Inside the lower box of a serving robot, a covered fuse box and two relays must face a front window where staff can reach them. Drinks get spilled on the robot, so drips from above are to be expected.

Datum: the floor, on the line of the carrier's back; forward is toward the window.
- Floor: 8 mm sheet, with 4.5 mm holes 12 and 44 mm forward, at 85 mm on either side of the middle. M4x16 screws come from below.
- Fuse box: 64 x 100 mm, 41 mm deep with its cover; two M3 ears 112 mm apart, above and below. Leads enter at both sides.
- Relays: 28 mm square, 31 mm deep with terminals; two M3 ears 40 mm apart.
- Hand force: 40 N forward when a fuse is pulled, up to 150 mm above the floor.
- Room: 200 mm wide, 230 high, 80 forward.
- Volume: 12 a year.

I stand the fuse box upright with the relays low on either side, on a back plate of 180 x 200 x 4 mm. A roof 56 mm deep covers everything: the fuse box stands on 8 mm bosses and ends at 49 mm.

Pulling a fuse gives 40 N x 150 mm = 6 N m. The two rear screws resist it 44 mm behind the front edge of the feet, with about 70 N each. That is why the 10 mm cheeks are 56 mm deep at the floor. Higher up they taper, and above 80 mm they are only 10 mm deep, which leaves the sides open for leads. Two windows beside the fuse box open the plate as well.

It is printed in PETG on its back. Roof, cheeks and bosses then rise as plain walls and need no support. M4 inserts go into the feet, M3 inserts into the bosses.

The part in CadQuery (millimetres):

```python
"""Fuse carrier, drawn lying on its back: y runs up from the floor, z forward from the back, and x = 0 is its middle."""

import cadquery as cq

M3_INSERT, M4_INSERT, INSERT_DEPTH = 4.0, 5.6, 11            # holes for the usual heat-set inserts, 4.6 and 6.3 over the knurl
CARRIER_THICK = 4
BOSS_HEIGHT = 8
FUSE_BOX = (64, 100, 30)
FUSE_BOX_AT = (0, 130)
RELAY = (28, 28, 26)
RELAYS_AT = [(55, 55), (-55, 55)]
FUSE_CARRIER, FUSE_CARRIER_SIDE, FUSE_CARRIER_FEET = (180, 200, 56), 10, (12, 44)
EAR = 6


def moved(spots, by):
    return [(x + by[0], y + by[1]) for x, y in spots]


def ears(size, at=(0, 0)):
    """The two screw ears of a boxed unit."""
    return moved([(0, size[1] / 2 + EAR), (0, -size[1] / 2 - EAR)], at)


FUSE_CARRIER_FOOT = [(side * (FUSE_CARRIER[0] - FUSE_CARRIER_SIDE) / 2, z) for side in (1, -1) for z in FUSE_CARRIER_FEET]
FUSE_CARRIER_SCREWS = ears(FUSE_BOX, FUSE_BOX_AT) + [spot for at in RELAYS_AT for spot in ears(RELAY, at)]

# it stands on the floor, faces the front window, and has a roof against drips
wide, high, deep = FUSE_CARRIER
stand = cq.Workplane("XY").box(wide, high, CARRIER_THICK, centered=(True, False, False))
roof = (
    cq.Workplane("XY", origin=(0, high - CARRIER_THICK, 0))
    .box(wide, CARRIER_THICK, deep, centered=(True, False, False))
)
stand = stand.union(roof)

for x in (-wide / 2, wide / 2 - FUSE_CARRIER_SIDE):
    side = (
        cq.Workplane("YZ", origin=(x, 0, 0))
        .polyline([(0, 0), (high, 0), (high, 10), (80, 10), (16, deep), (0, deep)])
        .close()
        .extrude(FUSE_CARRIER_SIDE)
    )
    stand = stand.union(side)

windows = (
    cq.Workplane("XY")
    .pushPoints(moved([(55, 0), (-55, 0)], FUSE_BOX_AT))
    .rect(26, 80)
    .extrude(CARRIER_THICK)
    .edges("|Z")
    .fillet(8)
)
bosses = cq.Workplane("XY").pushPoints(FUSE_CARRIER_SCREWS).circle(10 / 2).extrude(BOSS_HEIGHT)
screw_holes = cq.Workplane("XY").pushPoints(FUSE_CARRIER_SCREWS).circle(M3_INSERT / 2).extrude(BOSS_HEIGHT)
foot_holes = cq.Workplane("XZ").pushPoints(FUSE_CARRIER_FOOT).circle(M4_INSERT / 2).extrude(-INSERT_DEPTH)

result = stand.cut(windows).union(bosses).cut(screw_holes).cut(foot_holes)
```
